- One of a pair of hinge arms that carry a cargo lid and swing it open by 70°. 120 a year.
- Datum: hinge axis, lid shut. x runs up the lid's slope, y square to it and outward.
- Hinge: a flanged bush, 10 mm outside, on an 8 mm pin.
- Lid: a rib with two M5 nuts at (−114.2, 17.7) and (−84.2, 17.7).
- Obstacle: a fixed rain gutter between hinge and lid, whose front corner is at (−52.2, 27.2). On the gutter stands the lid's soft rubber seal, a bulb 12 mm across, with its middle at (−45.2, 33.2) when the lid is off it. The arm must pass round both through the whole swing.
- Gas strut: 80 N, on an M6 stud at (−48.8, −78.0).
- Stop: a fixed 8 mm pin, 36 mm from the axis at 158° from x, must halt the arm at 70°.
- The lid weighs about 2.3 kg. The air is damp.

A straight arm would run into the gutter, whose corner is 58.8 mm from the hinge. I bend the arm round it: a curved bar with an inner radius of 63 mm, which clears that corner by 4 mm however far the lid is open. The seal's middle is 56.1 mm from the hinge, so the bulb reaches out to 62.1 mm and leaves the arm barely 1 mm. Stuck on a little too far forward, it would be rubbed at each opening, so the arc's inner edge is rounded off after cutting, and the gap is checked when the lid is fitted.

From the arc's lower end, a 21 mm wide leg runs back to the hinge. Its edge meets the stop pin at 70°. An ear on the arc takes the strut, 92 mm from the axis, and a foot at the other end takes the two lid screws.

The strut's moment is 80 N × 92 mm = 7.4 N·m. On the 20 × 5 mm bar that is 22 MPa, so stiffness and handling set the section, not strength.

All of it lies in one plane, so it is laser-cut from 5 mm stainless plate. Only the bush's seat is drilled and reamed. Stainless needs no paint where the arm strikes its stop.

The part in CadQuery (millimetres):

```python
"""Gooseneck."""

import math
import cadquery as cq

BUSH_D = 10
KNEE = 134
SHOULDER = 746
SLOPE = 29
HINGE = (225, 838)
NECK_R, NECK_T, NECK_SCREWS = (63, 83), 5, ((10, 54), (40, 54))
NECK_SPAN = (165, 252)
NECK_ARM_W = 21
STRUT_CRANK = (92, 267)


def sin(degrees):
    return math.sin(math.radians(degrees))


def cos(degrees):
    return math.cos(math.radians(degrees))


def polar(radius, angle):
    return radius * cos(angle), radius * sin(angle)


SLOPE_AT = cq.Plane((KNEE, 0, SHOULDER), (cos(SLOPE), 0, sin(SLOPE)), (-sin(SLOPE), 0, cos(SLOPE)))
HINGE_S, _, HINGE_N = SLOPE_AT.toLocalCoords(cq.Vector(HINGE[0], 0, HINGE[1])).toTuple()
CLEARANCE = {3: 3.4, 4: 4.5, 5: 5.5, 6: 6.6, 8: 9}
STUD_HOLE = 6.2  # for the thread of a shoulder screw


def make_gooseneck():
    """About the hinge pin, x up the slope: it swings round the gutter, and its ear takes the strut."""
    inner, outer = NECK_R
    (start, end), ear, bar = NECK_SPAN, STRUT_CRANK[1] - SLOPE, outer - inner
    middle, halfway = (inner + outer) / 2, (start + end) / 2

    def round_end(angle, outward):
        x, y = polar(middle, angle)
        dx, dy = polar(bar / 2, outward)
        return x + dx, y + dy

    neck = (
        cq.Workplane("XY")
        .moveTo(*polar(outer, start))
        .threePointArc(polar(outer, halfway), polar(outer, end))
        .threePointArc(round_end(end, end + 90), polar(inner, end))
        .threePointArc(polar(inner, halfway), polar(inner, start))
        .threePointArc(round_end(start, start - 90), polar(outer, start))
        .close()
        .extrude(NECK_T)
    )
    arm = (
        cq.Workplane("XY")
        .center(*polar(middle / 2, end))
        .slot2D(middle + NECK_ARM_W, NECK_ARM_W, end)
        .extrude(NECK_T)
    )
    crank = (
        cq.Workplane("XY")
        .center(*polar((middle + STRUT_CRANK[0]) / 2, ear))
        .slot2D(STRUT_CRANK[0] - middle + bar - 2, bar - 2, ear)
        .extrude(NECK_T)
    )
    length = HINGE_S - NECK_SCREWS[0][0] + 8 - inner
    foot = (
        cq.Workplane("XY")
        .center(NECK_SCREWS[0][0] - HINGE_S - 10 + length / 2, NECK_SCREWS[0][1] - HINGE_N)
        .slot2D(length, 19)
        .extrude(NECK_T)
    )
    return (
        neck.union(arm)
        .union(crank)
        .union(foot)
        .faces(">Z")
        .workplane(origin=(0, 0, 0))
        .hole(BUSH_D)
        .pushPoints([polar(STRUT_CRANK[0], ear)])
        .hole(STUD_HOLE)
        .pushPoints([(s - HINGE_S, n - HINGE_N) for s, n in NECK_SCREWS])
        .hole(CLEARANCE[5])
    )


result = make_gooseneck()
```
